- Fixed frame of a flat geared robot joint motor; it also leads the stator's heat to the robot's link. Datum: mounting face z = 0, front positive; leads leave at 270°.
- Link: 60 mm pilot hole; ten M4 on 85 mm, from 288°, entering 7 mm.
- Output bearing 40 × 52 × 7, z 0.5 to −6.5; only its outer ring, outside 48.2 mm, may be touched. A 42.5 mm flange turns in front.
- Ring gear, 52.26 mm, z −6.5 to −17.2; three 3 × 8 keys from 0°; 30.8 N m.
- Bearing cap: 52.37 mm spigot from the rear, flange at z −24.6, six M2 on 56 mm from 30°.
- Stator: 60 mm bore, z −8.2 to −24.3, key at 180°. Wire links reach z −4 at radius 32 to 39.
- Shell: 99 mm outside, from z −2.5; bore 89.5 mm at nine M2.5 screws on 94 mm (none at 270°), 96 mm between.
- Lead clip at z −5.5, M2 at (±8.5, −41.4); 1.6 mm leads.
- 1,500 a year.

Bearing, ring gear and stator must share one axis, so I turn this piece from 6061 with all their seats cut in one chucking, from the hub's side. Milling from both faces follows, then black anodising.

The hub's wall is 3.85 mm between the ring gear's 52.2 mm seat and the stator's 59.9 mm one. The ring gets 0.06 mm of grip, and half-round keyways back it up. A lip with a 43 mm bore stops the bearing. It is relieved by 0.4 mm inside 48.6 mm, so it meets the outer ring only.

The plate is 5.5 mm thick, all of it thread for the M4 screws. Between the rim screws its spigot swells into lobes of 46 mm radius, which leave 1.5 mm of metal outside each M4 thread. A groove to z −3.5 clears the wire links. Another, 1.5 mm deep, lets the clip squeeze the 1.6 mm leads. Ten front pockets, 2 mm deep, save weight.

CAD program (build123d, mm):

```python
"""Front housing."""

from math import cos, dist, radians, sin, tan
from build123d import *

TAP_DRILL = {2: 1.6, 2.5: 2.05, 3: 2.5, 4: 3.3, 6: 5.0}
CLEARANCE = {2: 2.2, 2.5: 2.7, 3: 3.4}
SEAT_GRIP = 0.03  # N7: the output bearing, in aluminium that runs warm
PILOT_PLAY = 0.05
LEAD_IN = 0.3
EDGE = 0.2
MOUTH = 0.4  # a tapped hole's chamfer, on the diameter
OUTPUT_BEARING = (40, 52, 7)  # 6808
CASE_D = 99
LEAD_ANGLE = 270
SEAM_Z, PLATE_Z, RIM_CHAMFER = -2.5, -5.5, 0.6
BOSS_D, BOSS_Z, BOSS_BORE, BOSS_CHAMFER = 60, 2, 43, 0.4
PLACES = 10
MOUNT_M, MOUNT_R = 4, 42.5  # mounting face: 10 x M4 on PCD 85
RIM_M = 2.5
RIM_R = 47
RIM_HEAD_D = 4.7
RIM_SCREW_Z = -0.25
RIM_SINK = RIM_HEAD_D - 2 * RIM_SCREW_Z
POCKET_ANGLES = [LEAD_ANGLE + k * 360 / PLACES for k in range(PLACES)]
RIM_ANGLES = POCKET_ANGLES[1:]  # the leads take the tenth screw's place
MOUNT_ANGLES = [a + 180 / PLACES for a in POCKET_ANGLES]
POCKET_R, POCKET_TIP, POCKET_SHOULDER, POCKET_DEPTH = 31.2, 47, 37.8, 2
POCKET_CORNER, POCKET_DENT, RIB = 2.5, 3.6, 4.3
HUB_D, HUB_SHOULDER_D, HUB_END_Z = 60, 63, -24.5
RELIEF_R, RELIEF_W, RELIEF_Z = 35.75, 7.5, -3.5  # room for the leads in front of the coils
LEAD_GROOVE_W, LEAD_GROOVE_Z = 10, -4  # the clip squeezes the phase leads into it by 0.1
CLIP_SCREWS = [(x, -41.4) for x in (-8.5, 8.5)]
CLIP_THREAD = (3.7, 4.4)
LOBE_D, PILOT_ARC, PILOT_CUT_W = 92, 12, 6  # the spigot keeps a lobe round each mounting thread
OUTPUT_BEARING_Z = 0.5
LIP_RELIEF_D, LIP_RELIEF = 48.6, 0.4  # the lip stops the outer ring only
SHELL_BORE = 89.5
STRIP_M = 2
SMALL_M = 2
RING_D = 52.2
RING_FRONT_Z = OUTPUT_BEARING_Z - OUTPUT_BEARING[2]
RING_REAR_Z = -17.2
KEY_D, KEYWAY_D, RING_KEY_L, RING_KEY_ANGLES = 3, 3.06, 8, (0, 120, 240)
KEY_SUNK, KEY_END_PLAY = 0.1, 0.3  # the keys end short of the cap and of the hub's keyways
LEAD_BORE = 52.4  # the ring gear passes freely here while its keys clock it; it also pilots the cap
CAP_SCREW_R = 28
CAP_SCREW_ANGLES = range(30, 360, 60)
CAP_THREAD = (5, 6.5)
SHEETS = 46
SHEET_T = 0.35
STACK = SHEETS * SHEET_T
STATOR_PLAY, STACK_PLAY = 0.1, 0.2  # the hub swells by 0.04 over the ring gear; the stack ends short of the cap
STATOR_Z = HUB_END_Z + STACK_PLAY + STACK
STATOR_KEY_R, STATOR_KEY_L, STATOR_KEY_ANGLE = 29.5, 16, 180
BELOW = (Align.CENTER, Align.CENTER, Align.MAX)


def polar(r, angle):
    return r * cos(radians(angle)), r * sin(radians(angle))


def circle_of(r, angles):
    return [polar(r, a) for a in angles]


def chamfered(profile):
    """A turned profile's (diameter, z) points; a third number chamfers that corner."""
    points = []
    for k, (d, z, *size) in enumerate(profile):
        if not size:
            points.append((d, z))
            continue
        for other in (profile[k - 1], profile[(k + 1) % len(profile)]):
            share = size[0] / dist((d / 2, z), (other[0] / 2, other[1]))
            points.append((d + (other[0] - d) * share, z + (other[1] - z) * share))
    return points


def section(profile):
    """The half section of a turned piece."""
    with BuildSketch(Plane.XZ) as half:
        with BuildLine():
            Polyline([(d / 2, z) for d, z in chamfered(profile)], close=True)
        make_face()
    return half.sketch


def at_face(points, z, way=1):
    """Places for holes that go in from the face at z; way 1 looks to the front, -1 to the rear."""
    return Locations([Location((x, y, z), (0 if way > 0 else 180, 0, 0)) for x, y in points])


def sunk_hole(d, mouth, depth):
    """A hole with a 90 degree chamfer or countersink."""
    CounterSinkHole(d / 2, mouth / 2, depth, counter_sink_angle=90)


def tapped_hole(m, thread, drilled=None, mouth=0):
    """A thread at its major diameter, and the tap drill's hole beyond it."""
    if mouth:
        sunk_hole(m, m + mouth, thread)
    else:
        Cylinder(m / 2, thread, align=BELOW, mode=Mode.SUBTRACT)
    if drilled:
        Cylinder(TAP_DRILL[m] / 2, drilled, align=BELOW, mode=Mode.SUBTRACT)


OUTPUT_SEAT, KEYWAY_END_Z = OUTPUT_BEARING[1] - SEAT_GRIP, RING_REAR_Z + KEY_SUNK + RING_KEY_L + KEY_END_PLAY
HOUSING_BORE = [
    (BOSS_BORE, BOSS_Z, EDGE), (BOSS_BORE, OUTPUT_BEARING_Z + LIP_RELIEF), (LIP_RELIEF_D, OUTPUT_BEARING_Z + LIP_RELIEF), (LIP_RELIEF_D, OUTPUT_BEARING_Z),
    (OUTPUT_SEAT, OUTPUT_BEARING_Z), (OUTPUT_SEAT, RING_FRONT_Z + 0.5), (RING_D, RING_FRONT_Z + 0.2), (RING_D, RING_REAR_Z + 0.5), (LEAD_BORE, RING_REAR_Z + 0.1),
    (LEAD_BORE, HUB_END_Z, LEAD_IN)]
HOUSING_REAR = [
    (HUB_D - STATOR_PLAY, HUB_END_Z, LEAD_IN), (HUB_D - STATOR_PLAY, STATOR_Z), (HUB_SHOULDER_D, STATOR_Z), (HUB_SHOULDER_D, PLATE_Z),
    (LOBE_D, PLATE_Z, LEAD_IN), (LOBE_D, SEAM_Z), (CASE_D, SEAM_Z, EDGE)]
PILOT_CUT_R = (SHELL_BORE - PILOT_PLAY + PILOT_CUT_W) / 2
HOUSING_FRONT = [(CASE_D, 0, RIM_CHAMFER), (BOSS_D, 0), (BOSS_D, BOSS_Z, BOSS_CHAMFER)]


def pocket_outline():
    """The shield-shaped pocket on +x: its sides follow the ribs, and its tip gives way to the rim screw."""
    half = radians(180 / PLACES)

    def beside_rib(x):
        return x * tan(half) - RIB / 2 / cos(half)

    side = [(POCKET_R - 5, beside_rib(POCKET_R - 5)), (POCKET_SHOULDER, beside_rib(POCKET_SHOULDER))]
    with BuildSketch() as pocket:
        Polygon(*[(x, -y) for x, y in side], (POCKET_TIP, 0), *side[::-1], align=None)
        Circle(POCKET_R, mode=Mode.SUBTRACT)
        with Locations((RIM_R, 0)):
            Circle(POCKET_DENT, mode=Mode.SUBTRACT)
        fillet([v for v in pocket.vertices() if abs(v.Y) > 1], POCKET_CORNER)
    return pocket.face()


with BuildPart() as housing:
    revolve(section(HOUSING_BORE + HOUSING_REAR + HOUSING_FRONT), Axis.Z)
    pocket = pocket_outline()
    extrude([pocket.rotate(Axis.Z, a) for a in POCKET_ANGLES], -POCKET_DEPTH, mode=Mode.SUBTRACT)
    face = housing.faces().filter_by(Plane.XY).filter_by_position(Axis.Z, 0, 0)[0]
    chamfer([e for e in face.edges() if POCKET_R - EDGE < (e @ 0.5).length < RIM_R], EDGE)
    with BuildSketch(Plane.XY.offset(RELIEF_Z)):
        Circle(RELIEF_R + RELIEF_W / 2)
        Circle(RELIEF_R - RELIEF_W / 2, mode=Mode.SUBTRACT)
    extrude(amount=PLATE_Z - RELIEF_Z, mode=Mode.SUBTRACT)
    with BuildSketch(Plane.XY.offset(LEAD_GROOVE_Z)):
        with Locations((0, -RIM_R)):
            Rectangle(LEAD_GROOVE_W, 2 * (RIM_R - RELIEF_R))
    extrude(amount=PLATE_Z - LEAD_GROOVE_Z, mode=Mode.SUBTRACT)
    with at_face(CLIP_SCREWS, PLATE_Z, -1):
        tapped_hole(STRIP_M, *CLIP_THREAD)
    with BuildSketch(Plane.XY.offset(SEAM_Z)):
        for angle in POCKET_ANGLES:
            SlotArc(Edge.make_circle(PILOT_CUT_R, start_angle=angle - PILOT_ARC, end_angle=angle + PILOT_ARC), PILOT_CUT_W)
    extrude(amount=PLATE_Z - SEAM_Z, mode=Mode.SUBTRACT)
    with at_face(circle_of(MOUNT_R, MOUNT_ANGLES), 0):
        tapped_hole(MOUNT_M, -PLATE_Z, mouth=MOUTH)
    with at_face(circle_of(RIM_R, RIM_ANGLES), 0):
        sunk_hole(CLEARANCE[RIM_M], RIM_SINK, -PLATE_Z)
    with at_face(circle_of(CAP_SCREW_R, CAP_SCREW_ANGLES), HUB_END_Z, -1):
        tapped_hole(SMALL_M, *CAP_THREAD)
    # Half-round keyways for the ring gear and the stator
    with at_face(circle_of(RING_D / 2, RING_KEY_ANGLES), HUB_END_Z, -1):
        Hole(KEYWAY_D / 2, KEYWAY_END_Z - HUB_END_Z)
    with BuildSketch(Plane.XY.offset(HUB_END_Z)):
        with PolarLocations(STATOR_KEY_R + KEY_D / 2, 1, STATOR_KEY_ANGLE):
            SlotCenterToCenter(KEY_D, KEY_D)
    extrude(amount=STATOR_KEY_L, mode=Mode.SUBTRACT)

result = housing.part
```
